A laser cutting portal's saddle hangs in front of a crossbeam, and this part reaches back from the saddle's upright plate to a riser on the beam's top guide. From the upright's rear face and the ram's middle, the riser is centred 235 mm back, 48 × 280 mm, with M10 threads 115 mm and 5.5 mm through holes, for 4 mm oil lines to the guide blocks below, 131 mm to each side; a beam cover lies 5.5 mm below the riser's face, a hood's rear wall stands 378 mm back, and two 10 mm ribs stand on the part 55 mm to each side. It takes 2.7 kN upward, 8.6 kN backward 60 mm below its seat and, on M6 screws, a cable bracket (295 and 335 mm back, 88 and 132 mm to the near side), an oil distributor (50 and 170 mm back, 80 mm) and an earth lug (100 mm back, 110 mm); 30 are made a year.

The part is a short cantilever whose seat must end up square to the upright plate. It is laser cut from 20 mm S235 and welded in first. Then a patch 52 × 284 is ground 0.5 deep for the riser, and the holes are drilled, so weld distortion does not reach the guide.

The two forces add up to 2.7 × 235 + 8.6 × 70 = 1,240 N m, or 62 MPa in a section 300 × 20. Stiffness matters more: alone, the plate would bend about 0.7 mm, so it relies on the two ribs.

It is 300 wide, 10 past the riser at each end. Its 355 length leaves 20 behind the last bracket screws and 23 before the hood. All small fittings screw into M6 threads in the plate. Two 5.5 holes let the 4 mm oil lines through to the riser and on to the guide blocks, and the riser's screws pass through 11 holes from above.

The part in CadQuery (millimetres):

```python
"""Saddle top. The origin is on the upright's front face, 20 ahead of its rear face, at the ram's middle; x points forward, y to the far side, and the part's underside is at z = 195."""

import cadquery as cq

CLEAR = {3: 3.4, 4: 4.5, 5: 5.5, 6: 6.6, 8: 9, 10: 11, 12: 13.5, 16: 17.5, 20: 22}


def pair(size, middle=0):
    return [middle - size, middle + size]


def grid(xs, ys):
    """Places on a grid."""
    return [(x, y) for x in xs for y in ys]


GUIDE_25 = dict(w=23, h=22, screw=6, sink=(11, 9), block=(84, 48, 40), holes=35, deep=8, strip=13)
PLATE_T = 20  # this part and the upright
GRIND, SEAT_PLAY = 0.5, 2
GROUND_T = PLATE_T - GRIND
OIL_WAY = 5.5
DISTRIBUTOR = (100, 20, 24)
BEAM_W = 300
BEAM_H = 250
Y_PAD = (40, 2760, 15 - GRIND)
Y_SLOT_Z = 140
Y_RISER, Y_BLOCK_Y, Y_RISER_SCREW_Y = (280, 48, 31), 95, 115
SADDLE_X = BEAM_W / 2 + Y_PAD[2] + GUIDE_25["block"][2] + Y_RISER[2] + GROUND_T
SADDLE_BACK = -375
TOP_Z = BEAM_H + Y_PAD[2] + GUIDE_25["block"][2] + Y_RISER[2] - GRIND - Y_SLOT_Z
SADDLE_DISTRIBUTOR = (-130, -80)
TOP_SEAT = (Y_RISER[1] + 2 * SEAT_PLAY, Y_RISER[0] + 2 * SEAT_PLAY, GRIND)
Y_RISER_SCREWS, Y_OIL_WAYS = (grid([-SADDLE_X], pair(y)) for y in (Y_RISER_SCREW_Y, Y_BLOCK_Y + 36))
Y_BRACKET_Y = -110
SADDLE_EARTH = [(-120, -110)]
Y_BRACKET_SCREWS = grid([-355, -315], pair(22, Y_BRACKET_Y))
EAR_SCREWS = grid(pair(DISTRIBUTOR[0] / 2 + 10, SADDLE_DISTRIBUTOR[0]), [SADDLE_DISTRIBUTOR[1]])

seat = (
    cq.Workplane("XY", origin=(-SADDLE_X, 0, TOP_Z))
    .box(*TOP_SEAT, centered=(True, True, False))
)

plate = (
    cq.Workplane("XY", origin=(SADDLE_BACK, 0, TOP_Z))
    .box(-PLATE_T - SADDLE_BACK, Y_RISER[0] + 20, PLATE_T, centered=(False, True, False))
    .cut(seat)
    .faces(">Z")
    .workplane(origin=(0, 0, 0))
    .pushPoints(Y_RISER_SCREWS)
    .hole(CLEAR[10])
    .pushPoints(Y_OIL_WAYS)
    .hole(OIL_WAY)
    .pushPoints(SADDLE_EARTH + Y_BRACKET_SCREWS + EAR_SCREWS)
    .hole(6)
)

result = plate
```
